- Central plate of a six-rotor spraying drone. It ties two triangles of 30 mm tubes together, one above it and one below.
- Datum: hub axis, angles from +x.
- Tube saddles, 140 x 43 mm, centred 129 mm out. Those at 0, 120 and 240° lie on top, the others underneath. M3 threads at ±18.3 mm radially and ±32 mm along.
- Six M4 posts below, 110 mm out at 30° + 60° steps.
- Tube collars at 60, 180 and 300°: M3, 164 mm out, 35.3 and 73.3 mm to each side.
- Cover: M3, 129 mm out at 60, 180 and 300°, and 172 mm out at 30° + 60° steps.
- Electronics: M3 at (±45, ±26).
- Leads cross the plate about 88 mm out, every 60°, inside a wall 103.5 mm from the axis. Some carry 16 x 8 mm plugs. Rubber edge strip guards them from the plate's cut edges; it takes up 1 mm all round inside an opening and laps 1.5 mm onto the plate.
- Each arm lifts up to 90 N, 702 mm out.
- Wet, outdoors. 500 a year.

Everything here fastens square to one plane, so a flat plate does the job. I cut it by laser from 3 mm 6061-T6, with all holes in the same cut, and powder coat it against spray.

The outline is a hexagon 336 mm across flats. Its sides end flush with the collars, and its corners, 194 mm out before rounding, carry the outer cover screws.

The leads get six slots of 50 x 24 mm, set crosswise 88 mm out. They span 76 to 100 mm from the axis. That keeps them inside the wall and clear of the saddles, which begin at 107.5 mm. The edge strip leaves 48 x 22 mm open, so a 16 x 8 mm plug passes with room to spare, and its lap ends 101.5 mm out, 2 mm short of the wall. The middle stays closed over the electronics apart from four screw holes.

M3 holes are 3.4 mm and M4 holes 4.5 mm, which leaves the saddles a little freedom to line up with their tubes. The plate weighs about 0.74 kg, and each further millimetre would add 0.25 kg.

The part in CadQuery (millimetres):

```python
"""Hub plate."""

import math
import cadquery as cq

ARMS = 6
FORK_R = 258  # hub axis to a corner of a tube triangle, where the tubes' axes meet
FORK_ANGLE = 30
PLATE_T = 3
HUB_HALF = 168  # half the width across flats
CABLE_HOLE_R = 88
CABLE_HOLE = (50, 24)
SPACER_R = 110
STANDOFF_AT = (45, 26)
CLAMP_SCREW_Y = 18.3
CAP_AT = 46  # middle of the saddle to the middle of each cap that clamps a tube to it
CAP_PITCH = 28
COLLAR_T = 8
COLLAR_SCREW_Y = 19
CORNER_SCREW_R = 172  # between the tubes and the gasket under the cover's rim
SIDE_R = FORK_R * math.sin(math.radians(FORK_ANGLE))
COLLAR_X = HUB_HALF - COLLAR_T / 2
COLLAR_Y = (FORK_R - COLLAR_X) * math.tan(math.radians(FORK_ANGLE))
CLEAR = {3: 3.4, 4: 4.5, 5: 5.5}


def polar(r, angle):
    return r * math.cos(math.radians(angle)), r * math.sin(math.radians(angle))


def spun(points, turns):
    return [polar(math.hypot(x, y), math.degrees(math.atan2(y, x)) + 60 * k) for k in turns for x, y in points]


SPACERS = [polar(SPACER_R, 30 + 60 * k) for k in range(ARMS)]
STANDOFFS = [(sx * STANDOFF_AT[0], sy * STANDOFF_AT[1]) for sx in (1, -1) for sy in (1, -1)]
SADDLE_SCREWS = [(sx * (CAP_AT - CAP_PITCH / 2), sy * CLAMP_SCREW_Y) for sx in (1, -1) for sy in (1, -1)]
COLLAR_SCREWS = spun([(COLLAR_X, side * COLLAR_Y + s * COLLAR_SCREW_Y) for side in (1, -1) for s in (1, -1)], (1, 3, 5))
COVER_SCREWS = spun([(SIDE_R, 0)], (1, 3, 5))
CORNERS = [30 + 60 * k for k in range(ARMS)]
CORNER_SCREWS = [polar(CORNER_SCREW_R, angle) for angle in CORNERS]

M3_HOLES = [
    *spun([(SIDE_R + y, x) for x, y in SADDLE_SCREWS], range(ARMS)),
    *COLLAR_SCREWS,
    *COVER_SCREWS,
    *CORNER_SCREWS,
    *STANDOFFS,
]

plate = (
    cq.Workplane("XY")
    .polygon(6, 2 * HUB_HALF / math.cos(math.radians(30)))
    .extrude(PLATE_T)
    .edges("|Z")
    .fillet(2)
    .rotate((0, 0, 0), (0, 0, 1), 30)
)

plate = (
    plate.faces(">Z")
    .workplane(origin=(0, 0, 0))
    .polarArray(CABLE_HOLE_R, 0, 360, ARMS)
    .slot2D(*CABLE_HOLE, 90)
    .cutThruAll()
    .pushPoints(M3_HOLES)
    .hole(CLEAR[3])
    .pushPoints(SPACERS)
    .hole(CLEAR[4])
)

result = plate
```
